- 1,100 a year, 22 on each machine: the rotating body of a road roller that runs on the inside of a rubber track.
- Along the axle it has 102 mm between two support rings; z = 0 at one of them.
- Bearings: one 47 x 14 mm sealed ball bearing, flush with each end, outer ring pressed in.
- Tyres: two polyurethane rings, 80 mm outside, 68 mm bore and 31 mm wide, bonded on flush with each end.
- Between the tyres pass the belt's guide lugs: 35 mm wide, 14 mm high from the tyres' running surface, centred at z 51.
- The fixed axle is 25 mm thick between the bearings.
- Load: up to 6.2 kN on one roller when a step edge lies under it. Speed about 200 rpm. Grit and damp.

A hollow spool does this job, and with 22 on a machine its weight counts. I turn it from 6061-T6 tube.

The ends are 67.9 mm across for 31 mm, which leaves a 0.1 mm glue gap on diameter inside the tyres. Between them a groove 40 mm wide goes down to 46 mm diameter. The lugs pass with 2.5 mm on each side and 3 mm under their tips.

The bearing seats are 46.98 mm, a light press, and 14 mm deep. The bore between them is 40 mm, so each bearing stands against a 3.5 mm shoulder, and the axle has ample room.

That leaves a 3 mm wall at the waist. It is enough, because each tyre sits almost over its bearing: 3.1 kN x 8.5 mm = 26 N m, or about 6 MPa in the 46/40 mm tube. The free edges have lead-in chamfers for bearings and tyres.

CAD program (build123d, mm):

```python
"""Roller core."""

from build123d import *

LEAD = 0.8  # lead-in chamfer on turned edges
PRESS = 0.02  # M7 seats of the ball bearings' outer rings, off the diameter
BEARING_6204 = (20, 47, 14)
ROLLER_L = 102
TYRE_W = 31
TYRE_BORE = 68
ROLLER_WAIST = 46
ROLLER_BORE = 40
GLUE_GAP = 0.1
CORE_OUTSIDE = [(TYRE_BORE - GLUE_GAP, TYRE_W), (ROLLER_WAIST, ROLLER_L - TYRE_W), (TYRE_BORE - GLUE_GAP, ROLLER_L)]  # diameter, up to z
CORE_INSIDE = [(BEARING_6204[1] - PRESS, BEARING_6204[2]), (ROLLER_BORE, ROLLER_L - BEARING_6204[2]), (BEARING_6204[1] - PRESS, ROLLER_L)]


def contour(steps, inside=False):
    """Radius and z along a stepped outside or bore, with a lead-in on each free edge."""
    way, points, start = -1 if inside else 1, [], 0
    for k, (d, end) in enumerate(steps):
        before, after = (not 0 <= n < len(steps) or way * (d - steps[n][0]) > 4 * LEAD for n in (k - 1, k + 1))
        points += [(d / 2 - way * LEAD, start), (d / 2, start + LEAD)] if before else [(d / 2, start)]
        points += [(d / 2, end - LEAD), (d / 2 - way * LEAD, end)] if after else [(d / 2, end)]
        start = end
    return points


def turned_section(outside, inside=None):
    bore = contour(inside, True) if inside else [(0, 0), (0, outside[-1][1])]
    with BuildSketch(Plane.XZ) as sketch:
        Polygon(*contour(outside), *bore[::-1], align=None)
    return sketch.sketch


with BuildPart() as core:
    revolve(turned_section(CORE_OUTSIDE, CORE_INSIDE), Axis.Z)

result = core.part
```
